On a stair-climbing chair the seat's rails stand on a separate track frame, and this part joins one rail to that frame near the front, removably for service. Take the midpoint between two M6 screws, 22 mm apart on a level line, as datum: the rail's flat underside passes 38.5 mm above it, rising 7° towards the rear, and the frame's vertical plate is 4 mm thick, with a nominal 1 mm gap left for packing. A gear case lies 15 mm below the screws, and on the chair's left side its flat wall also stands level with them, 9 mm inboard of the frame plate's inner face. The worst load on a 35° stair is about 310 N along the chair with 100 N vertical, and 600 pieces are needed a year.

The screws go in from outside the frame, where a nut behind would be hard to hold. The hanger therefore carries the threads itself. At 6 mm thick it gives M6 one diameter of thread.

It is a flat laser-cut plate in S235, which welds readily to the rail. Round the screws it is 46 mm wide, with 12 mm from each hole's centre to the edge, and that also keeps it 3 mm above the gear case. Behind the left hanger the case's wall is only 2 mm away (9 - 1 - 6), so the screws must be M6 × 12: over a 1.6 mm washer they end 0.6 mm inside the hanger and use 5.4 mm of its thread, while 16 mm screws would strike the case. Towards the rail it widens rearwards to an 83 mm sloping edge, which gives the weld length.

Strength is no issue: 310 N × 38.5 mm = 12 N m on a 6 × 46 mm section, less the two screw holes, gives about 7 MPa.

The holes are drilled and tapped in a jig after welding, because weld shrinkage would otherwise move them away from the frame's holes. The threads are masked when the frame is powder-coated.

The part in build123d (millimetres):

```python
"""Front hanger. X points forward and Z up; the midpoint between the screws lies at x = -71, z = 113, and the middle of the plate's thickness at y = 0."""

from functools import cache
from math import asin, atan2, cos, degrees, dist, hypot, radians, sin, tan
from build123d import *

SIDES = (-1, 1)  # rear, front screw
FRONT_HANGER = (-71, 113)
REAR_HANGER = (-702, 203)
BOLT_PITCH = 22
HANGER_T = 6
HANGER_EDGE = 12
RAIL_Z = 175
RAIL_SLOPE = 7
RAIL_H = 32


def polar(length, angle, start=(0, 0)):
    return start[0] + length * cos(radians(angle)), start[1] + length * sin(radians(angle))


def tangents(circles):
    """Start, end and heading of the straights between circles (x, y, r); r is positive for a left turn."""
    runs = []
    for (ax, ay, ar), (bx, by, br) in zip(circles, circles[1:]):
        way = degrees(atan2(by - ay, bx - ax) - asin(max(-1, min(1, (br - ar) / hypot(bx - ax, by - ay)))))
        runs.append((polar(ar, way - 90, (ax, ay)), polar(br, way - 90, (bx, by)), way))
    return runs


def course(circles, offset=0, closed=False):
    """The straights and arcs that run round the circles, shifted to the right by offset."""
    circles = [(x, y, r + offset) for x, y, r in circles]
    runs, edges = tangents(circles + circles[:1] * closed), []
    for (start, end, way), after in zip(runs, runs[1:] + [runs[0] if closed else None]):
        if dist(start, end) > 1e-4:
            edges.append(Edge.make_line(start, end))
        if after and dist(end, after[0]) > 1e-4:
            edges.append(Edge.make_tangent_arc(end, polar(1, way), after[0]))
    return edges


def corners(points):
    """The circles that round those corners (x, y, r) which have a radius."""
    circles = []
    for a, p, b in zip(points[-1:] + points[:-1], points, points[1:] + points[:1]):
        if len(p) == 2:
            circles.append((*p, 0))
            continue
        way = degrees(atan2(p[1] - a[1], p[0] - a[0]))
        turn = (degrees(atan2(b[1] - p[1], b[0] - p[0])) - way + 180) % 360 - 180
        r = p[2] if turn > 0 else -p[2]
        circles.append((*polar(r / cos(radians(turn / 2)), way + turn / 2 + 90, p[:2]), r))
    return circles


def outline(*points):
    """A face with these corners; a third number rounds the corner."""
    return Face(Wire(course(corners(list(points)), closed=True)))


FRONT_BOLTS, REAR_BOLTS = ([(x + side * BOLT_PITCH / 2, z) for side in SIDES] for x, z in (FRONT_HANGER, REAR_HANGER))


def hanger(bolts):
    under = lambda x: RAIL_Z - RAIL_H / cos(radians(RAIL_SLOPE)) - x * tan(radians(RAIL_SLOPE))
    (rear, z0), (front, z1), edge = *bolts, HANGER_EDGE
    with BuildPart() as plate:
        with BuildSketch(Plane.XZ):
            add(outline((rear - edge, z0 - edge, 8), (front + edge, z1 - edge, 8), (front + edge, under(front + edge)), (rear - 4 * edge, under(rear - 4 * edge)),
                        (rear - 4 * edge, under(rear - 4 * edge) - 3), (rear - edge, z0 + edge, 8)))
            with Locations(*bolts):
                Circle(3, mode=Mode.SUBTRACT)  # M6
        extrude(amount=HANGER_T / 2, both=True)
    return plate.part


@cache
def make_front_hanger():
    return hanger(FRONT_BOLTS)


result = make_front_hanger()
```
